This part joins a 750 W servo motor to its stand and lets the belt be tensioned. The datum is the motor's axis in the stand's top face; the belt pulls toward −x with up to 300 N. From above comes the motor: an 80 mm square flange, 8 mm thick, with a 70 mm pilot, 3 mm high, and four M5 × 14 screws on a 90 mm circle at 45°. The stand has M5 threads at x ±28, y ±49, beside an opening 80 mm wide in which the pulley hangs. The motor must move 2 mm either way along x. An M3 × 20 pulling screw arrives from +x, 3 mm above the stand, through a 10 mm block whose near face is at x 47. Yearly need: 500.

A flat plate does the whole job, so I cut it from S235 by laser, then bore the pilot seat and tap the threads. Zinc plating keeps rust off.

It is 6 mm thick. The motor screws have 6 mm left below the motor's flange, so they fill their threads and end flush with the underside. The pulling screw enters the edge at mid-thickness, and its thread runs 7 mm through to the bore.

At 84 × 114 mm the plate reaches 17 mm onto the stand on each side of the opening. Its edge lies 5 mm from the tension block, more than the 2 mm of travel. The four slots are 5.5 mm wide with 4 mm between end centres. At y ±49 their 10 mm washers pass the motor's side with 4 mm to spare, so the screws can be loosened with the motor on.

The model, in OpenSCAD:

```openscad
// J1 motor plate.

$fn = 96;
eps = 0.01;

CLEAR = 5.5;  // ISO 273 medium
LEAD_IN = 0.5;

pilot = 70;
circle_d = 90;
screw = 5;
plate = [84, 114];
slots = [56, 98];

PLATE_T = 6;
PLATE_CORNER = 8;
PLATE_TRAVEL = 4;

pull_screw = 3;
pull_depth = (plate.x - pilot) / 2;

module ring(d, count, first = 0) {
    for (k = [0 : count - 1])
        rotate(first + 360 * k / count) translate([d / 2, 0]) children();
}

module grid(length, width) {
    for (a = [-1, 1], b = [-1, 1])
        translate([a * length / 2, b * width / 2]) children();
}

// A bore that opens at the top, with its lead-in.
module bore(d, depth) {
    rotate_extrude($fn = 288)
        polygon([
            [0, -eps],
            [d / 2, -eps],
            [d / 2, depth - LEAD_IN],
            [d / 2 + LEAD_IN + eps, depth + eps],
            [0, depth + eps]
        ]);
}

module slot(travel, d) {
    hull()
        for (x = [-travel / 2, travel / 2])
            translate([x, 0]) circle(d = d);
}

module motor_plate_outline() {
    difference() {
        offset(r = PLATE_CORNER)
            square([plate.x - 2 * PLATE_CORNER, plate.y - 2 * PLATE_CORNER], center = true);
        grid(slots.x, slots.y) slot(PLATE_TRAVEL, CLEAR);
    }
}

module plate_holes() {
    // motor
    ring(circle_d, 4, 45)
        translate([0, 0, -1]) cylinder(d = screw, h = PLATE_T + 2);
    // pull
    translate([plate.x / 2 + 1, 0, PLATE_T / 2])
        rotate([0, -90, 0]) cylinder(d = pull_screw, h = pull_depth + 2);
}

difference() {
    linear_extrude(PLATE_T) motor_plate_outline();
    bore(pilot, PLATE_T);
    plate_holes();
}
```
